Last compound gear before a servo's output wheel, and the most heavily loaded of the intermediate gears. 50,000 are needed a year. Heights are from the deck.
- Runs on a fixed Ø1 mm steel pin. It stands on another gear at 2.3 mm; a 0.2 mm shim lies on top of it, under a seat at 6.65 mm. The stack needs 0.15 mm of end play.
- Input: 13-tooth pinion, module 0.2, 20°, shift +0.4, 5.7 mm away, reaching up to 3.45 mm. That pinion's wheel ends at 2.05 mm.
- Output: 30-tooth wheel, module 0.3, shift −0.4, also 5.7 mm away, from 3.65 to 6.05 mm.
- The output wheel delivers 0.18 N m at stall. This gear turns at 314 rpm when free.

At stall the pinion pushes with 0.18 / 0.0045 = 40 N on a face of 2.4 mm. With so small a pinion that is about 1,400 MPa in contact, so it has to be hardened steel: 42CrMo4 at about 45 HRC.

Tooth sums of 57 and 38 give a 44-tooth wheel and an 8-tooth pinion. Shifting the pinion out by 0.4 thickens its roots and puts the root circle at 1.89 mm, which leaves 0.43 mm round the 1.03 mm bore.

Moulding both gears as one piece avoids a joint under the highest torque. The wheel's face is 1.1 mm. The pinion stands 2.9 mm above it and overlaps the output wheel by 0.25 mm at each end, so the full face stays in mesh whatever the end play. The total length of 4.0 mm leaves the 0.15 mm asked under the shim seat.

The part in CadQuery (millimetres):

```python
"""Third gear. Origin under its wheel, 2.3 mm above the deck.

HIGH_SEAM is the deck's height above the servo's bottom face; WHEEL_Z, WHEEL_TOP and STACK_TOP count from that face too."""

from math import acos, cos, pi, radians, sin, tan
import cadquery as cq


class Mesh:
    def __init__(self, module, pinion, wheel, face, shift, tip_cut):
        self.module = module
        self.pinion = pinion
        self.wheel = wheel
        self.face = face
        self.shift = shift
        self.tip_cut = tip_cut


HIGH_SEAM = 18.3
LEAD_IN = 0.3
CLEAR = 0.1
MESH = [Mesh(0.2, 9, 45, 0.8, 0.3, 0.05), Mesh(0.2, 10, 47, 0.8, 0.4, 0.05), Mesh(0.2, 13, 44, 1.1, 0.4, 0.05), Mesh(0.3, 8, 30, 2.4, 0.4, 0.1)]
BACKLASH = 0.015
GEAR_GAP = 0.25
THRUST_PLAY = 0.1
PIN_D = 1.0
RUN_PLAY = 0.03
SHIM_T = 0.2
WHEEL_Z = [HIGH_SEAM + SHIM_T + GEAR_GAP * k + sum(m.face for m in MESH[:k]) for k in range(4)]
WHEEL_TOP = WHEEL_Z[3] + MESH[3].face
STACK_TOP = WHEEL_TOP + GEAR_GAP
GEAR_L = [WHEEL_Z[2] - WHEEL_Z[0], WHEEL_Z[3] - WHEEL_Z[1] - THRUST_PLAY - CLEAR, STACK_TOP - WHEEL_Z[2]]


def polar(r, angle):
    return r * cos(angle), r * sin(angle)


def tip_d(module, teeth, shift, tip_cut=0.0):
    return module * (teeth + 2 + 2 * shift - 2 * tip_cut)


def gear_outline(module, teeth, shift, tip_cut=0.0):
    """Involute teeth of 20 degrees, the first on +X."""
    alpha = radians(20)
    base, tip = module * teeth / 2 * cos(alpha), tip_d(module, teeth, shift, tip_cut) / 2
    root = module * (teeth / 2 + shift - 1.25)
    middle = base + 0.4 * (tip - base)

    def half(r):
        at = acos(base / r)
        return (pi / 2 + 2 * shift * tan(alpha) - BACKLASH / module) / teeth + tan(alpha) - alpha - tan(at) + at

    step, foot = 2 * pi / teeth, half(base)
    outline = cq.Workplane("XY").moveTo(*polar(root, -foot))
    for a in (k * step for k in range(teeth)):
        outline = (
            outline.lineTo(*polar(base, a - foot))
            .threePointArc(polar(middle, a - half(middle)), polar(tip, a - half(tip)))
            .threePointArc(polar(tip, a), polar(tip, a + half(tip)))
            .threePointArc(polar(middle, a + half(middle)), polar(base, a + foot))
            .lineTo(*polar(root, a + foot))
            .threePointArc(polar(root, a + step / 2), polar(root, a + step - foot))
        )
    return outline.close()


def wheel_outline(m):
    return gear_outline(m.module, m.wheel, -m.shift)


def pinion_outline(m):
    return gear_outline(m.module, m.pinion, m.shift, m.tip_cut)


def lead_in(d, size=LEAD_IN):
    """The chamfer at the mouth of a hole that runs toward +Z."""
    return cq.Workplane(obj=cq.Solid.makeCone(d / 2 + size, d / 2, size))


def cluster(k, bore, turn=0.0):
    """The wheel of mesh k and the pinion of the next, moulded in one piece round a core pin; turn sets the pinion's teeth."""
    wheel = wheel_outline(MESH[k]).extrude(MESH[k].face)
    pinion = pinion_outline(MESH[k + 1]).extrude(GEAR_L[k]).rotate((0, 0, 0), (0, 0, 1), turn)
    core_pin = cq.Workplane("XY").circle(bore / 2).extrude(GEAR_L[k])
    return wheel.union(pinion).cut(core_pin)


k = 2
turn = 180 / MESH[3].pinion

result = cluster(k, PIN_D + RUN_PLAY, turn).cut(lead_in(PIN_D + RUN_PLAY))
```
